We need the longer side members of a wheeled base frame: four to a frame, 400 a year. Each runs between two corner posts whose facing sides are 680 mm apart, and meets both squarely. Each post has an upright T-slot in line with the rail's axis, 6.3 mm wide at its mouth.

Two rails lie low and two high, and one pattern should serve both. Measured from each end, on the rail's centre line, a low rail takes M6 screws from below at 30 and 70 mm. They hold a 6 mm steel plate that carries the castor and is screwed to the post's foot as well. A high rail takes one from above at 45 mm.

A castor under a low rail can push up with 900 N at up to 100 mm from the end, at one end at a time. There is room for 45 mm of height and 60 mm of width. The frame is used indoors.

A 30 × 30 slotted profile in 6063-T6 suits both heights, because its slots take an M6 nut anywhere along any face. The screw positions then need no drilling.

The castor bends the rail with 900 N × 580/680 × 100 mm = 77 N m. The section modulus is about 2,500 mm³, which gives some 31 MPa, low for this alloy.

The rail is sawn square to 680 mm. Each end is held by a bought connector: an anchor lies in the 5 mm core and hooks into the post's slot, and a barrel draws it tight. That asks for one 11 mm cross hole, 22 mm deep and 15 mm from each end. The bending there is only 770 N × 15 mm = 11.5 N m, so the hole costs little strength. Both holes enter from the same side, so the rail is drilled in one clamping.

The 770 N pushes along the post's upright slot, where the anchor holds by friction only. The steel plate, screwed to both rail and post, is what keeps a low rail's end from sliding up.

The part in build123d (millimetres):

```python
"""Long rail, along z from the centre of one end; its top is +y."""

from collections import namedtuple
from build123d import *

Slot = namedtuple("Slot", "opening lip width shoulder depth floor")
SLOT_30 = Slot(6.3, 2.2, 14, 6, 10.5, 5.5)  # 30 series T-slot
RAIL, RAIL_R = 30, 2
CORE_M6 = 5
CORNER_VOID_30 = (3.3, 3.9)
BARREL_D = 11
BARREL_AT = 15
BARREL_DEPTH = 22
DECK_W = 800
POST = 60
LONG_RAIL = DECK_W - 2 * POST
Y = Vector(0, 1, 0)


def grid(dx, dy):
    """The four corners of a dx by dy pattern about the origin."""
    return [(sx * dx / 2, sy * dy / 2) for sx in (-1, 1) for sy in (-1, 1)]


def both_sides(half):
    """An outline from its half above the x axis."""
    return [*half, *[(x, -y) for x, y in reversed(half)]]


def frame(origin, z, y=None):
    """A place with its z axis along z and its y axis along y."""
    return Location(Plane(origin, z_dir=z) if y is None else Plane(origin, x_dir=Vector(y).cross(Vector(z)), z_dir=z))


def drilled(d, depth, bore=None):
    """Solid of a drilled hole with its 118 degree point, entering at the origin along -z; bore: (diameter, depth) of its thread."""
    mouth = [(bore[0] / 2, 0), (bore[0] / 2, -bore[1]), (d / 2, -bore[1])] if bore else [(d / 2, 0)]
    with BuildPart() as hole:
        with BuildSketch(Plane.XZ):
            Polygon((0, 0), *mouth, (d / 2, -depth), (0, -depth - 0.3 * d), align=None)
        revolve(axis=Axis.Z)
    return hole.part


def slot_outline(s):
    return both_sides([(1, s.opening / 2), (-s.lip, s.opening / 2), (-s.lip, s.width / 2), (-s.shoulder, s.width / 2), (-s.depth, s.floor / 2)])


def corner_ports(size):
    return grid(*[size - 2 * CORNER_VOID_30[1]] * 2)


def rail_section():
    with BuildSketch() as section:
        RectangleRounded(RAIL, RAIL, RAIL_R)
        with PolarLocations(RAIL / 2, 4):
            Polygon(*slot_outline(SLOT_30), align=None, mode=Mode.SUBTRACT)
        Circle(CORE_M6 / 2, mode=Mode.SUBTRACT)
        with Locations(*corner_ports(RAIL)):
            Circle(CORNER_VOID_30[0] / 2, mode=Mode.SUBTRACT)
    return section.sketch


def barrel_seats(length, ends):
    return (BARREL_AT, length - BARREL_AT)[:ends]


length = LONG_RAIL
ends = 2

with BuildPart() as rail:
    extrude(rail_section(), length)
    with Locations(*[frame((0, RAIL / 2, z), Y) for z in barrel_seats(length, ends)]):
        add(drilled(BARREL_D, BARREL_DEPTH), mode=Mode.SUBTRACT)

result = rail.part
```
